A motor leaves the factory with its encoder socket open. We need a cap that keeps dirt and fingers off the contacts until the fitter pulls it off by hand, without tools.

Heights are from the flat surface round the socket. The socket's foot is 17.5 × 17 with 2 mm corners and 2.4 high. On it stand two screw bosses, within the foot's outline, up to 5.2, and a tower of 15 × 13.5 up to 8.2. The contacts lie inside the tower. Nothing else is near. The cap must stay on through transport and suit sockets that vary by a tenth or two. It carries no load and sees room temperature. Quantity: 20,000 a year.

A soft cap can hold by its own stretch, with no clips on the socket. I mould it in TPE.

The skirt's opening is 17.1 × 16.6, 0.4 smaller than the foot each way. It grips all round and takes up the socket's tolerance. Its wall is 1.3, thin enough to stretch by hand. The wide part of the inside is 5.75 high, so the screw bosses fit under it.

Above that the cap steps in to 18 × 16.4 outside, with about 15.6 × 14 inside, which clears the tower by about 0.3 each side. The roof's underside is at 10.9, 2.7 above the tower, so pressing on the cap doesn't reach the contacts. The upper block, 5.5 high, is what the fitter pinches. Outer edges are rounded, and the sides taper by 1° and 2° for the mould.

The part in CadQuery (millimetres):

```python
"""Dust cap."""

import cadquery as cq

PEDESTAL = (17.5, 17)
DUST_CAP_WALL, DUST_CAP_SKIRT, DUST_CAP_H, DUST_CAP_TOP = 1.1, 6.5, 12, (18, 16.4)


def pad(width, length, radius):
    return cq.Sketch().rect(width, length).vertices().fillet(radius)


wall, (width, length) = DUST_CAP_WALL, PEDESTAL
skirt = (
    cq.Workplane("XY")
    .placeSketch(pad(width + 2 * wall, length + 2 * wall, 2 + wall))
    .extrude(DUST_CAP_SKIRT, taper=1)
    .faces(">Z")
    .edges()
    .fillet(0.7)
)
top = (
    cq.Workplane("XY", origin=(0, 0, DUST_CAP_SKIRT))
    .placeSketch(pad(*DUST_CAP_TOP, 2.2))
    .extrude(DUST_CAP_H - DUST_CAP_SKIRT, taper=2)
)
cap = skirt.union(top).faces(">Z").edges().fillet(1.4)

# The skirt stretches over the socket's foot
socket = (
    cq.Workplane("XY")
    .placeSketch(pad(width - 0.4, length - 0.4, 2))
    .extrude(DUST_CAP_SKIRT - wall / 2 - 0.2, taper=0.5)
)
cavity = (
    cq.Workplane("XY")
    .placeSketch(pad(DUST_CAP_TOP[0] - 2 * wall, DUST_CAP_TOP[1] - 2 * wall, 1.1))
    .extrude(DUST_CAP_H - wall, taper=1)
)

result = cap.cut(socket).cut(cavity)
```
